This is the fixed axle of a field carrier's driven wheel. The hub turns round it; motor and reduction gear sit inside.

Distances are from the mounting face, which is on the machine's outer side.

- Mounting: eight M12 screws on a 204 mm circle, through a cover plate 226 mm in diameter.
- Motor stator: 180 mm, stack from 17 to 53 mm, windings 11 mm beyond, bonded in. Front bearing 25 × 52 × 15 mm from 67 mm, with a 2 mm spring behind it.
- Gear case: 128 mm in diameter, seated at 89 mm, six M12 threads and three 12 mm pin holes on a 96 mm circle.
- Outside: seal on 180 mm at 80 to 95 mm; two taper bearings, 150 mm bore, from 96 to 182 mm; lock nut M150 × 2 up to 206 mm.
- Cable socket M25 × 1.5, radial, at 16 mm.
- Wheel load 23.2 kN at 191 mm; drive torque 3 kN·m; −25 to 40 °C.
- 400 a year.

A stepped tube with a wall across its middle would waste most of a solid bar, so I cast it in sand round a core and turn the seats. Ductile iron expands nearly as steel does, so bearings and stator keep their fits in frost, and it takes good threads.

The outside steps down from 226 mm at the mounting to 204, then 180 for the seal and 150 for the bearings, so each piece slides on from the wheel's end.

Inside, the stator's bore and the gear case's 128 mm bore meet at a wall 22 mm thick. It holds the front bearing, and six M12 screws pass through it from the motor's side, heads sunk. Three blind holes take pins that back up the screws against the drive torque.

Under the taper bearings the wall is 11 mm. At their end next to the mounting the load gives 23.2 kN × 95 mm = 2.2 kN·m and 14 MPa. Seats and threads set the sizes, not strength.

The model, in FreeCAD:

```python
"""Spindle. The mounting face lies at z = 8 and z runs toward the wheel's end, so each z is 8 more than the brief's distance."""

import math
import FreeCAD as App
import Part
from FreeCAD import Vector

BONDED = 0.015
PITCH = {3: 0.5, 4: 0.7, 5: 0.8, 6: 1, 8: 1.25, 10: 1.5, 12: 1.75, 16: 2, 18: 1.5, 25: 1.5}  # M18 x 1.5 wheel bolts, M25 x 1.5 sockets
CLEAR = {3: 3.4, 4: 4.5, 5: 5.5, 6: 6.6, 8: 9, 10: 11, 12: 13.5, 16: 17.5, 18: 19}
UP = Vector(0, 0, 1)
DOWN = Vector(0, 0, -1)
IN = Vector(0, -1, 0)


def sin(angle):
    return math.sin(math.radians(angle))


def cos(angle):
    return math.cos(math.radians(angle))


def tan(angle):
    return math.tan(math.radians(angle))


def circle_of(diameter, count, z, start=0):
    """Points evenly spaced on a bolt circle."""
    return [Vector(diameter / 2 * cos(start + 360 * k / count), diameter / 2 * sin(start + 360 * k / count), z) for k in range(count)]


def chamfered(profile):
    """A profile's points, with each corner (r, z, size) broken by that size."""
    points = []
    for k, (r, z, *size) in enumerate(profile):
        for r1, z1, *_ in (profile[k - 1], profile[(k + 1) % len(profile)]) if size else ():
            share = size[0] / math.hypot(r1 - r, z1 - z)
            points.append((r + (r1 - r) * share, z + (z1 - z) * share))
        if not size:
            points.append((r, z))
    return points


def turned(profile):
    """A solid of revolution about z."""
    points = [Vector(r, 0, z) for r, z in chamfered(profile)]
    face = Part.Face(Part.makePolygon(points + points[:1]))
    body = face.revolve(Vector(0, 0, 0), Vector(0, 0, 1), 360)
    if body.Volume < 0:
        body.reverse()
    return body


def core_hole(d, depth):
    """Diameter and full depth of the drill under a blind tap."""
    return round(d - PITCH[d] + 0.001, 1), depth + 2 * PITCH[d]


def drilled(at, way, d, depth, kind="drill"):
    """The room that a group of holes takes."""
    profile = [(0, 0), (d / 2, 0), (d / 2, depth), (0, depth)]
    if kind == "blind":
        core_d, core_depth = core_hole(d, depth)
        profile[3:] = [(core_d / 2, depth), (core_d / 2, core_depth), (0, core_depth + core_d / 2 / tan(70))]
    if kind == "point":
        profile[3] = (0, depth + d / 2 / tan(59))
    room = turned(profile)
    turn = App.Rotation(Vector(0, 0, 1), way)
    return [room.transformed(App.Placement(point, turn).toMatrix()) for point in at]


B6205_OUTSIDE, B6205_WIDTH = 52, 15
WAVE_ROOM = 2  # behind the floating outer ring of each motor
SPINDLE_CIRCLE = 204
WHEEL_MOTOR_OUTSIDE = 180
WHEEL_MOTOR_LOW = 25  # where its stack begins
WHEEL_MOTOR_STACK = 36
SPINDLE_D = 226
SHIELD_T = 8
SPINDLE_FLOOR = 75
SPINDLE_SHOULDER = 86
GEAR_SEAT = 97
GEAR_D = 128
SEAL_D = 180
SPINDLE_FLANGE, SPINDLE_WAIST = 46, 204
TAPER_BORE = 150
TAPER_T = 38
TAPER_Z = 104
RIB_T = 10
HUB_NUT_H = 24
NUT_Z = TAPER_Z + 2 * TAPER_T + RIB_T
SPINDLE_END = NUT_Z + HUB_NUT_H + 1
WHEEL_FRONT_BEARING = SPINDLE_FLOOR
BORE = WHEEL_MOTOR_OUTSIDE / 2 + 0.025  # the stator is bonded
WHEEL_SEAT = B6205_OUTSIDE / 2 + BONDED
STACK_END = WHEEL_MOTOR_LOW + WHEEL_MOTOR_STACK
SPINDLE_OUTSIDE = [(SPINDLE_D / 2, SHIELD_T, 0.5), (SPINDLE_D / 2, SPINDLE_FLANGE, 2), (SPINDLE_WAIST / 2, SPINDLE_FLANGE), (SPINDLE_WAIST / 2, SPINDLE_SHOULDER, 2),
                   (SEAL_D / 2, SPINDLE_SHOULDER), (SEAL_D / 2, TAPER_Z, 1), (TAPER_BORE / 2, TAPER_Z), (TAPER_BORE / 2, SPINDLE_END, 1.5)]
WHEEL_WAVE = WHEEL_FRONT_BEARING + B6205_WIDTH
SPINDLE_INSIDE = [(GEAR_D / 2, SPINDLE_END, 1), (GEAR_D / 2, GEAR_SEAT), (22, GEAR_SEAT), (22, WHEEL_WAVE + WAVE_ROOM), (WHEEL_SEAT, WHEEL_WAVE + WAVE_ROOM),
                  (WHEEL_SEAT, SPINDLE_FLOOR, 0.5), (BORE - 1.8, SPINDLE_FLOOR), (BORE - 1.8, STACK_END), (BORE, STACK_END), (BORE, SHIELD_T, 1)]
GEAR_SCREWS = circle_of(96, 6, SPINDLE_FLOOR)
GEAR_DOWELS = circle_of(96, 3, GEAR_SEAT, 30)
GEAR_DOWEL_LONG = 28  # spring dowels back up the screws' friction, and give to the pitch of the holes
WHEEL_LEAD_Z = 24
WHEEL_SOCKET_THREAD = 25
SPINDLE_HOLES = dict(
    carrier=drilled(circle_of(SPINDLE_CIRCLE, 8, SHIELD_T, 22.5), UP, 12, 24, "blind"),
    gear=drilled(GEAR_SCREWS, UP, CLEAR[12], GEAR_SEAT - SPINDLE_FLOOR),
    sinks=drilled(GEAR_SCREWS, UP, 20, 12),
    dowels=drilled(GEAR_DOWELS, DOWN, 12, GEAR_DOWEL_LONG / 2, "point"),
    lead=drilled([Vector(0, SPINDLE_D / 2, WHEEL_LEAD_Z)], IN, WHEEL_SOCKET_THREAD, SPINDLE_D / 2 - BORE + 2),
)

spindle = turned(SPINDLE_OUTSIDE + SPINDLE_INSIDE)
for holes in SPINDLE_HOLES.values():
    spindle = spindle.cut(holes)

result = spindle
Part.show(result)
```
